Each drive wheel of a small robot sits directly on its gear motor's shaft. This part hangs that motor under the robot's deck. Origin on the shaft at the gearbox's face, y up, z toward the wheel, in mm.

- Gearbox: 37 diameter, its middle 7 above the shaft. M3 holes lie on a 31 circle about that middle, at 30, 150, 210 and 330 degrees. Screws may enter 3 at most.
- A boss of 12 round the shaft stands 6 proud.
- The motor reaches 59 behind its face. It is fitted and removed with this part already on the deck.
- Deck: underside at y 30.5, with 3.2 holes at x ±16.5, z −10 and −33. Nuts can be reached only from above.
- Wheel: 4 N upward at z 23.5, ten times that when set down hard, and 0.11 N m.
- The wheel's hub begins at z 9.
- Ten a year.

An L of 2 mm 5052 sheet does this with one bend, laser-cut and without tooling. The face takes the gearbox and the foot lies flat under the deck.

The motor has to come in afterwards, so the hole for its boss is a 12.4 slot, open at the lower edge. The motor slides up into it and takes four screws.

Screws through the foot would have to be held from below, beside the motor. The foot therefore has four 3 mm holes for self-clinching studs, which can't turn while their nuts are tightened from above. They are drilled after bending, to keep their place to the motor's face.

Set down hard, the wheel gives 40 N × 22.5 mm = 900 N mm. Across the upper screw holes the 45 mm face keeps (45 − 6.8) × 2²/6 = 25 mm³, so it sees about 35 MPa, well under the sheet's yield of about 190.

The model, in build123d:

```python
"""Motor bracket. The origin is on the shaft at the gearbox's face; y is up and z points to the wheel."""

from math import cos, radians, sin
from build123d import *

SIDES = (-1, 1)  # left, right
M3 = 3
M3_CLEAR = 3.4
SHEET = 2
DECK_T = 5
DECK_TOP = 78
DECK_Z = DECK_TOP - DECK_T
WHEEL_D = 85
AXLE_Z = WHEEL_D / 2
MOTOR_Y = 65  # the gearbox's face, along the axle from the robot's middle; STUD_Y and SHORT_STUD_Y are measured likewise
SHAFT_OFF = 7
MOTOR_PCD = 31
MOTOR_HOLES = [(MOTOR_PCD / 2 * cos(radians(a)), SHAFT_OFF + MOTOR_PCD / 2 * sin(radians(a))) for a in (30, 150, 210, 330)]
BRACKET_W, BRACKET_FOOT, BRACKET_BELOW, BRACKET_R, BRACKET_TOE_R, BOSS_SLOT = 45, 39, 6, 2, 8, 12.4
BRACKET_H = DECK_Z - AXLE_Z
SHORT_STUD_Y = 32
STUD_X, STUD_Y = 16.5, 55


def strip(corners, radii, thickness):
    """The edge view of bent sheet: one face runs through the corners, and the metal lies to its left."""
    points = [Vector(p) for p in corners]
    lefts = [Vector(0, 0, 1).cross(b - a).normalized() for a, b in zip(points, points[1:])]
    mitres = [lefts[0], *((a + b) / (1 + a.dot(b)) for a, b in zip(lefts, lefts[1:])), lefts[-1]]
    others = [p + m * thickness for p, m in zip(points, mitres)]
    with BuildSketch(mode=Mode.PRIVATE) as view:
        with BuildLine():
            Polyline(*points, *others[::-1], close=True)
        make_face()
        for k, radius in enumerate(radii, 1):
            to_left = lefts[k - 1].cross(lefts[k]).Z > 0
            fillet(view.vertices().sort_by_distance(points[k])[0], radius + thickness * to_left)
            fillet(view.vertices().sort_by_distance(others[k])[0], radius + thickness * (not to_left))
    return view.sketch


BRACKET_STUDS = [Location((s * STUD_X, BRACKET_H, y - MOTOR_Y), (-90, 0, 0)) for s in SIDES for y in (STUD_Y, SHORT_STUD_Y)]

with BuildPart() as bracket:
    with BuildSketch(Plane.YZ):
        add(strip([(-BRACKET_BELOW, 0), (BRACKET_H - SHEET, 0), (BRACKET_H - SHEET, -BRACKET_FOOT)], [SHEET], SHEET))
    extrude(amount=BRACKET_W / 2, both=True)
    fillet(bracket.edges().filter_by(Axis.Z).group_by(Axis.Y)[0], BRACKET_TOE_R)
    fillet(bracket.edges().filter_by(Axis.Y).group_by(Axis.Z)[0], BRACKET_R)
    with BuildSketch():
        with Locations((0, -BRACKET_BELOW)):
            SlotCenterToCenter(2 * BRACKET_BELOW, BOSS_SLOT, rotation=90)  # the gearbox's boss slides up into it
        with Locations(MOTOR_HOLES):
            Circle(M3_CLEAR / 2)
    extrude(amount=SHEET, mode=Mode.SUBTRACT)
    with Locations(BRACKET_STUDS):
        Hole(M3 / 2, SHEET)  # for self-clinching studs

result = bracket.part
```
